In the drive box of a plastering machine, this side plate holds the outer ends of four guide-roller axles, and the front pair sets the mesh of rack and pinion. From the box's lower front edge, the 12 mm axle ends lie 140.0 and 260.6 mm back, at heights of 30 and 160 mm; a pinion 64 mm across goes in sideways at 127 back, 105 up, a gas spring pushes with 400 N on a pin at 279, 64, and an ear that needs backing above the 190 mm high lid spans 149 to 240 mm back. Front and rear walls, 1.5 and 428.5 mm back, have bolts 22 mm inwards of the plate's outer face, at 33 and 163 mm up. A limit switch has two M4 screws at 62 and 78 back, 70 up, and a cable needs a 20 mm grommet hole at 42, 118. When the box is lowered for rolling, a tube of the base lies 6 mm inside the plate and 28 to 58 mm below the box; a lug beside it is to check sideways sway. An axle brings about 1.1 kN, the lower edge lands on a stop 112 mm long with 2.5 kN, and 300 are needed yearly.

The axles' places matter more than strength: 1.1 kN on a 12 mm seat in 3 mm plate stays under 50 MPa. So the four holes are cut small by laser and reamed together in a jig.

Flanges folded inwards at front and rear, 37 mm wide, bolt to the box walls and stiffen the plate. The landing presses 2.5 kN on 112 x 2.4 mm, as both edges are broken by 0.3 mm: about 9 MPa. I choose S355 for the local bending round the gas spring's pin.

A 70 mm hole lets the 64 mm pinion through. The upper edge carries a tongue 105 mm wide that ends at 200 mm, so it backs the ear for 10 mm above the lid. Three windows with rounded corners take out weight between the holes. Smaller holes take a switch and a cable grommet, and a 60 mm wide lug hangs below. The plate is zinc-plated before the four axle holes are reamed, as 8 µm of zinc all round would take up most of the axle ends' 0.02 mm play.

CAD program (CadQuery, mm):

```python
"""Left outer plate. x counts from the middle of the box, y and z from its lower front edge."""

import cadquery as cq

POST_Y = 200
POST_D = 80
MODULE = 2
PINION_TEETH = 30
PINION_R = MODULE * PINION_TEETH / 2
RACK_TIP = 155
BOX_D = 430
WALL = 1.5
FRAME_BOLTS = [(x, z) for x in (325, 362) for z in (33, 163)]
PLATE_T = 3
PLATE_Z = (5, 185)
OUTER_X = 381
OUTER_FACE = OUTER_X + PLATE_T
ROLLER_D = 40
ROLLER_PLAY = {-1: 0.02, 1: 0.6}
ROLLERS = [(POST_Y + s * ((POST_D + ROLLER_D) / 2 + play), z) for s, play in ROLLER_PLAY.items() for z in (30, 160)]
SHAFT_Y = RACK_TIP + MODULE - PINION_R
SHAFT_Z = 105
CONTACT_Y = 70
CONTACT_Z = 22
SWITCH_HOLES = [(-8, -48), (8, -48)]
GROMMET_AT, GROMMET_HOLE, PINION_HOLE = (42, 118), 20, 70
STRUT_FOOT = (279, 64)
EDGE_BREAK = 0.3
BEARING_6001 = (12, 28, 8)
AXLE_SEAT = BEARING_6001[0]


def rect(y0, y1, z0, z1, r, corners="|X"):
    """A block as thick as the web, with the chosen corners rounded."""
    return (
        cq.Workplane("YZ", origin=(OUTER_X, y0, z0))
        .rect(y1 - y0, z1 - z0, centered=False)
        .extrude(PLATE_T)
        .edges(corners)
        .fillet(r)
    )


def make_right_outer_plate(edge=EDGE_BREAK):
    """Its tongue rises through the lid and backs the ear."""
    front, rear, (low, top) = WALL, BOX_D - WALL, PLATE_Z
    bend = 2 * PLATE_T  # outside radius; the inside radius is one thickness

    plate = (
        cq.Workplane("XY", origin=(0, 0, low))
        .moveTo(347, front)
        .lineTo(OUTER_FACE - bend, front)
        .tangentArcPoint((OUTER_FACE, front + bend), relative=False)
        .lineTo(OUTER_FACE, rear - bend)
        .tangentArcPoint((OUTER_FACE - bend, rear), relative=False)
        .lineTo(347, rear)
        .lineTo(347, rear - PLATE_T)
        .lineTo(OUTER_FACE - bend, rear - PLATE_T)
        .tangentArcPoint((OUTER_X, rear - bend), relative=False)
        .lineTo(OUTER_X, front + bend)
        .tangentArcPoint((OUTER_FACE - bend, front + PLATE_T), relative=False)
        .lineTo(347, front + PLATE_T)
        .close()
        .extrude(top - low)
    )
    plate = plate.union(rect(149, 254, top, 200, 2, "|X and >Z"))
    plate = plate.union(rect(300, 360, -58, low, 4, "|X and <Z"))

    web_holes = (
        cq.Workplane("YZ", origin=(OUTER_X, 0, 0))
        .pushPoints([(SHAFT_Y, SHAFT_Z)]).circle(PINION_HOLE / 2)
        .pushPoints(ROLLERS).circle(AXLE_SEAT / 2)
        .pushPoints([STRUT_FOOT]).circle(6.4 / 2)
        .pushPoints([(CONTACT_Y + y, CONTACT_Z - z) for y, z in SWITCH_HOLES]).circle(4.5 / 2)
        .pushPoints([GROMMET_AT]).circle(GROMMET_HOLE / 2)
        .extrude(PLATE_T)
    )
    plate = plate.cut(web_holes)
    for window in [(298, 406, 26, 162, 15), (166, 236, 26, 62, 12), (22, 100, 140, 170, 8)]:
        plate = plate.cut(rect(*window))
    plate = plate.cut(cq.Workplane("XZ").pushPoints(FRAME_BOLTS[2:]).circle(9 / 2).extrude(-BOX_D))

    # The long square edges; the chamfer follows them round corners and bends.
    # The lines where a bend begins run the full height, so they centre on the middle.
    middle = (low + top) / 2
    return (
        plate.edges("%LINE")
        .filter(lambda e: e.Length() > 20 and (abs(e.Center().z - middle) > 0.1 or e.Center().x < 348))
        .chamfer(edge)
    )


def make_left_outer_plate(edge=EDGE_BREAK):
    return make_right_outer_plate(edge).mirror("YZ")


result = make_left_outer_plate()
```
